A swinging plate has to sit midway between two bearings, within 0.1 mm, before it is locked to its shaft. This part fills the gap on each side; we need 40 a year.

Datum: the plate's side face, on the shaft's axis, measured outwards in mm. The plate has a 55 bore there with a 0.5 chamfer. The shaft is 30. The housing's inner face is at 5 and has a 47 bore. The bearing's face is at 11: its inner ring is 32 across and turns with the shaft, while the outer ring, from 32.5 outwards, stands still. On one side a circlip with a 41 opening lies in front of the bearing, from 9.25 to 11.

The part goes into the housing before the shaft does, and must stay lined up until the shaft has been pushed through. It carries only light end loads.

It must touch the inner ring alone, so it steps down to a nose of 32 mm, which passes through the circlip. The whole length is 10.9 mm in a gap of 11 mm. With 0.1 mm of play on each side, the plate is centred within 0.1 mm.

A flange 60 mm across and 2 mm thick bears on the plate outside its 55 mm bore, and stays 3 mm short of the housing. Behind it, a 46.5 mm body enters the 47 mm housing bore and keeps the spacer in line until the shaft arrives. The body ends at 8.5 mm, 0.75 mm before the circlip. The bore is 30.05 mm, with a chamfer where the flange begins.

Nose, body and bore are turned from 6061 bar in one chucking, so they share one axis. The piece is parted, faced to length and anodised.

The model, in build123d:

```python
"""Spacer. Its flange lies on the plate and its nose on the bearing's inner ring; its body centres it in the housing until the shaft is in"""

from build123d import *

DOWN = (0, 0, -1)
SUNK = (Align.CENTER, Align.CENTER, Align.MAX)
LEAD_IN = 0.5
BEARING_D = 47
BEARING_W = 12
BEARING_RACE_D = 32
STAND_W = 288
SHIM_T = 0.5
CAP_SPIGOT = 3.5
FIXED_Y = -STAND_W / 2 + CAP_SPIGOT + SHIM_T  # outer face of the fixed pair of bearings
CIRCLIP_Y = FIXED_Y + 2 * BEARING_W
FLOATING_Y = -CIRCLIP_Y  # inner face of the floating bearing
SHAFT_D = 30
PLATE_W = 210
SPACER_L, SPACER_BORE, SPACER_D, SPACER_BODY_L = FLOATING_Y - PLATE_W / 2 - 0.1, SHAFT_D + 0.05, BEARING_D - 0.5, 8.5
SPACER_FLANGE_D, SPACER_FLANGE_T = 60, 2


def profile(plane, corners):
    """A sketch on plane through corners (u, v), or (u, v, radius) where one is rounded."""
    with BuildSketch(plane) as sketch:
        Polygon(*[c[:2] for c in corners], align=None)
        for u, v, radius in (c for c in corners if len(c) == 3):
            fillet(sketch.vertices().sort_by_distance((u, v, 0))[0], radius)
    return sketch.sketch


def turn(corners, mode=Mode.ADD):
    """Revolves the half section through corners (diameter, z) about z."""
    revolve(profile(Plane.XZ, [(d / 2, z) for d, z in corners]), Axis.Z, mode=mode)


def lead_in(d, mouths, size=LEAD_IN):
    """Chamfers the mouths (point, outward direction) of a bore."""
    with Locations(*[Plane(point, z_dir=face) for point, face in mouths]):
        Cone(d / 2 - size, d / 2 + size, 2 * size, align=SUNK, mode=Mode.SUBTRACT)


with BuildPart() as spacer:
    turn([(SPACER_BORE, 0), (SPACER_FLANGE_D, 0), (SPACER_FLANGE_D, SPACER_FLANGE_T), (SPACER_D, SPACER_FLANGE_T), (SPACER_D, SPACER_BODY_L - LEAD_IN),
          (SPACER_D - 2 * LEAD_IN, SPACER_BODY_L), (BEARING_RACE_D, SPACER_BODY_L), (BEARING_RACE_D, SPACER_L), (SPACER_BORE, SPACER_L)])
    lead_in(SPACER_BORE, [((0, 0, 0), DOWN)])

result = spacer.part
```
